The rotor core of a small servo motor carries surface magnets and takes their torque to the shaft. Design the sheet from which it is stacked.

- Shaft: 16 mm, with one straight keyway 3.04 mm wide whose floor lies at radius 7.2 mm. The core is glued on.
- Magnets: ten in a row, seated at radius 14 mm, each covering 33°. They are glued on and must be evenly spaced.
- Two rows, each 19 mm long. The second is turned 3° about the axis from the first, on the same keyway.
- The two rows' cores touch each other; the outer ends lie against flat plates.
- 3.8 N m peak over the whole core; 6000 rpm.
- Each row's core must arrive at assembly as one solid stack.
- 76 sheets to a motor, 3,800,000 a year.

Nearly four million sheets a year settle the process: a progressive die that also stacks them. The sheet is 0.5 mm M400-50A, 38 to a row. At peak each passes on only 3.8 / 76 = 0.05 N m, so a key 3 mm wide and 0.7 mm high is enough.

I want one die for both rows. The key therefore sits 1.5° off the middle of a pole. Turning the second stack over puts it 1.5° off the other way, which makes the 3° stagger.

Five dimples, 1.4 mm across and 0.3 mm high, press each sheet into the next. They sit at radius 10.2 mm, which leaves 3.1 mm of rim for the flux.

With dimples on all of them, the 38th sheet would lock into the 39th, and the die would deliver an unbroken column instead of one stack per row. So on one sheet in 38 the die pierces five 1.38 mm holes right through in place of the dimples. Its neighbour's dimples grip in these holes and end 0.2 mm below the far face. That sheet ends the stack on its dimpled side, where the rows meet; dimples there would hold the rows 0.3 mm apart. The program draws one of the other 37 sheets, and the pierced one when `PARTING` is set to True.

Between magnets there is 3° of arc, or 0.73 mm. Ten ribs, 0.6 mm wide and 0.5 mm high, stand there and space them. The bore is 16.05 mm, for a film of glue.

The model, in build123d:

```python
"""Rotor lamination. Its key lies half the stagger off a pole, so the second row is the first turned over; where the rows meet, each ends in a parting sheet, which has holes in place of dimples."""

from math import cos, radians, sin
from build123d import *

CORE_SEAT_D = 16
CORE_KEY_W = 3
CORE_KEY_H = 0.7
TAB_GRIP = 0.02
POLES = 10
CORE_D = 28
STAGGER = 3
CORE_RIB_W = 0.6
CORE_RIB_H = 0.5
ROTOR_SHEET = 0.5
CORE_DIMPLES, CORE_DIMPLE_R, CORE_DIMPLE = 5, 10.2, (1.4, 0.3)
PARTING = False  # True draws the one sheet in 38 that parts a stack from the next
GLUE_PLAY = 0.05
UP = (Align.CENTER, Align.CENTER, Align.MIN)


def polar(radius, angle):
    return radius * cos(radians(angle)), radius * sin(radians(angle))


CORE_DIMPLE_PLACES = [polar(CORE_DIMPLE_R, 90 + (k + 0.25) * 360 / CORE_DIMPLES) for k in range(CORE_DIMPLES)]

with BuildPart() as lamination:
    with BuildSketch():
        Circle(CORE_D / 2)
        with PolarLocations(CORE_D / 2, POLES, 90 + STAGGER / 2 + 180 / POLES):
            Rectangle(2 * CORE_RIB_H, CORE_RIB_W)
        Circle((CORE_SEAT_D + GLUE_PLAY) / 2, mode=Mode.SUBTRACT)
        with Locations((0, CORE_SEAT_D / 2)):
            Rectangle(CORE_KEY_W, 2 * CORE_KEY_H)
    extrude(amount=ROTOR_SHEET / 2, both=True)
    if not PARTING:
        with Locations(*[(x, y, ROTOR_SHEET / 2) for x, y in CORE_DIMPLE_PLACES]):
            Cylinder(CORE_DIMPLE[0] / 2, CORE_DIMPLE[1], align=UP)
    with Locations(*[(x, y, -ROTOR_SHEET / 2) for x, y in CORE_DIMPLE_PLACES]):  # right through the parting sheet
        Cylinder((CORE_DIMPLE[0] - TAB_GRIP) / 2, ROTOR_SHEET if PARTING else CORE_DIMPLE[1], align=UP, mode=Mode.SUBTRACT)

result = lamination.part
```
